Two blocks of a turning clamp tool sit one above the other, and this plate ties them together. It turns with them at up to 300 rpm while a laser welds just below.

The datum is the turning axis, with z up from the top of the clamped can. Both blocks offer a flat face at x 12, and you bolt on from outside.
- **Upper block:** y −45 to 41, z 92 to 186; M5 threads at y ±22, z 142
- **Lower jaw:** y −28 to 22, z 24 to 69; M5 threads at y −17, z 36 and 57

The jaw presses the can with 400 N along the axis. The beam meets the can at radius 14, z −2, and comes in at 60° from vertical, so it rises 0.58 mm for each mm outward. It narrows to that point from at most 30 mm across, 300 mm away. Nothing that turns may cross it. Build quantity is 200 a year.

Clearance to the beam shapes this plate more than strength does. It is 18 mm thick, so its outer face lies at x 30. The lower part runs from y −28 to 41, and its farthest corner turns at 51 mm radius. There the beam's centre line has risen to z 19, and the plate's lower edge at z 24 passes about 5 mm above it. The beam's upper edge lies at z 22 at most, which leaves 2 mm.

The upper part is wider, starting at y −50. If that width ran down to the bottom, its corner would turn at 58 mm, less than 0.5 mm above the centre line, and the beam would strike it. So the front edge steps back below the upper block, with a 6 mm radius in the corner.

The 400 N acts 21 mm from the plate's middle, which makes 8.4 N m. On the 69 × 18 mm section that is only 2.3 MPa.

Four counterbores sink the M5 heads, so nothing stands out while it turns. It is milled from 6061 plate and anodised.

CAD program (FreeCAD, mm):

```python
"""Press plate. Here x 0 is the blocks' face, the brief's x 12, and z 1088 is the top of the can."""

import math

import FreeCAD as App
import Part
from FreeCAD import Vector

LEFT = Vector(-1, 0, 0)
CLEAR = {3: 3.4, 4: 4.5, 5: 5.5, 6: 6.6, 8: 9}
COUNTERBORE = {4: (8, 4.5), 5: (9.5, 5.5), 6: (11, 6.5), 8: (15, 8.5)}  # across, deep
PAD_BLOCK_Y = (-45, 41)
PAD_BLOCK_Z = (1180, 1274)
PRESS_T = 18
JAW_Y = (-28, 22)
JAW_Z = (1112, 1157)
PAD_BOLTS, JAW_BOLTS = [(-22, 1230), (22, 1230)], [(-17, 1124), (-17, 1145)]


def rods(d, points, way, length):
    return [Part.makeCylinder(d / 2, length, p, way) for p in points]


def counterbores(thread, points, way, through):
    across, deep = COUNTERBORE[thread]
    return rods(CLEAR[thread], points, way, through) + rods(across, points, way, deep)


def on_x(x, points):
    return [Vector(x, y, z) for y, z in points]


rear, top, step = PAD_BLOCK_Y[1], PAD_BLOCK_Z[1], PAD_BLOCK_Z[0]
radius = 6

# The outline, with its inner corner rounded
corners = on_x(0, [
    (JAW_Y[0], step - radius),
    (JAW_Y[0], JAW_Z[0]),
    (rear, JAW_Z[0]),
    (rear, top),
    (-50, top),
    (-50, step),
    (JAW_Y[0] - radius, step),
])
inset = radius * (1 - math.cos(math.radians(45)))
middle = Vector(0, JAW_Y[0] - inset, step - inset)
arc = Part.Arc(corners[-1], middle, corners[0]).toShape()
outline = Part.Wire(Part.makePolygon(corners).Edges + [arc])

plate = Part.Face(outline).extrude(Vector(PRESS_T, 0, 0))
for hole in counterbores(5, on_x(PRESS_T, PAD_BOLTS + JAW_BOLTS), LEFT, PRESS_T):
    plate = plate.cut(hole)

result = plate.removeSplitter()
Part.show(result)
```
